- Part: the rotating friction member of a servo motor's spring-applied holding brake.
- Datum: rear face of the fixed plate, on the shaft axis; z rearward, mm.
- Fixed plate: steel, bore 62, in front of z 0.
- Armature: steel, bore 34, outside 107; its face stands at z 5.1 when released. Six springs push it forward with 690 N.
- Total free gap when released: 0.2.
- Spacers: three, 8 across, at radius 48.
- Hub: external involute teeth, 30 of module 1.5 at 20°, tips at radius 24, from z −3.4 to 4.1; its rear end is coned at 30° to radius 22. The hub enters from the front and may be 1.4 off centre.
- Must hold 8.34 N m and slide freely on the hub; 3,000 rpm when released; about 100 °C.
- 20,000 a year.

The free gap is only 0.2 mm, so a glued lining would add its glue line to the error. The whole disc is one pressing of bakelite friction compound, teeth included, cured in a shut mould and faced on both sides to 4.9 mm.

The friction bands run from 69 to 87 mm, a mean radius of 39. Two faces under 690 N then hold 54 N m times the friction coefficient, so 0.16 is enough for 8.34 N m. The rim clears the spacers by 0.5 mm. Inside the bands the faces lie 0.4 mm back, so only the bands touch.

A 58 mm boss stands 2.5 mm forward into the plate's bore and lengthens the teeth. The tooth spaces are 0.1 mm wider than a nominal tooth and open toward the front, which lets the disc slide and leave its mould. A 30° cone with a mouth radius of 23.4 guides it onto the hub.

The part in build123d (millimetres):

```python
"""Brake disc."""

import math
from build123d import *

DRAFT = 1
DISC_D, DISC_BAND_D, DISC_T, DISC_RELIEF = 87, 69, 4.9, 0.4
DISC_BOSS_D, DISC_BOSS_H, DISC_MOUTH_R = 58, 2.5, 23.4
HUB_MODULE = 1.5
HUB_TEETH = 30
HUB_BACKLASH = 0.1
SPLINE_LEAD = 30


def turned(point, angle):
    c, s = math.cos(math.radians(angle)), math.sin(math.radians(angle))
    return (point[0] * c - point[1] * s, point[0] * s + point[1] * c, *point[2:])


def level(z):
    """The plane across the shaft at z, facing the rear."""
    return Plane.XY.offset(z)


def slope(depth, angle=DRAFT):
    return depth * math.tan(math.radians(angle))


def outline(points, plane=Plane.XY):
    """A face through corners (x, y), or (x, y, radius) where they are rounded."""
    with BuildSketch(plane) as face:
        Polygon(*[p[:2] for p in points], align=None)
        for x, y, radius in (p for p in points if len(p) == 3):
            fillet(face.vertices().sort_by_distance((x, y, 0))[0], radius)
    return face.sketch


def half_section(*points):
    """A half section through (r, z), to revolve."""
    return outline(points, Plane.XZ)


def toothed(root, tip, thicker):
    """The outline of the brake hub's involute teeth, one of them on +x; thicker is added at the pitch circle."""
    pitch = HUB_MODULE * HUB_TEETH / 2
    base = pitch * math.cos(math.radians(20))
    involute = lambda r: math.tan(a := math.acos(min(base / r, 1))) - a
    half = lambda r: math.degrees((math.pi * HUB_MODULE / 2 + thicker) / (2 * pitch) + involute(pitch) - involute(r))
    with BuildSketch() as teeth:
        with BuildLine():
            for angle in (360 * k / HUB_TEETH for k in range(HUB_TEETH)):
                rise, fall = ([turned((r, 0), angle + side * half(r)) for r in (root, pitch, tip)] for side in (-1, 1))
                ThreePointArc(*rise)
                Line(rise[-1], fall[-1])
                ThreePointArc(*fall)
                Line(fall[0], turned((root, 0), angle + 360 / HUB_TEETH - half(root)))
        make_face()
    return teeth.sketch


HUB_PITCH_R = HUB_MODULE * HUB_TEETH / 2
skin = 0.0

rim, band, boss, front, back = DISC_D / 2, DISC_BAND_D / 2, DISC_BOSS_D / 2, -DISC_BOSS_H, DISC_T - DISC_RELIEF
tips, roots, wider = HUB_PITCH_R - 0.7 * HUB_MODULE, HUB_PITCH_R + 1.15 * HUB_MODULE, slope(back - front)
cone = (DISC_MOUTH_R - tips + 1) / slope(1, SPLINE_LEAD)
with BuildPart() as disc:
    revolve(half_section((DISC_MOUTH_R, front), (boss - 0.2, front), (boss, DISC_RELIEF, 1), (band - DISC_RELIEF, DISC_RELIEF), (band + skin, -skin), (rim - slope(back + skin), -skin), (rim, back),
                         (rim, DISC_T + skin), (band + skin, DISC_T + skin), (band - DISC_RELIEF, back), (tips - 1, back), (tips - 1, front + cone)), Axis.Z)
    loft([level(front) * toothed(tips + wider, roots + wider, HUB_BACKLASH + 2 * wider), level(back) * toothed(tips, roots, HUB_BACKLASH)], ruled=True, mode=Mode.SUBTRACT)

result = disc.part
```
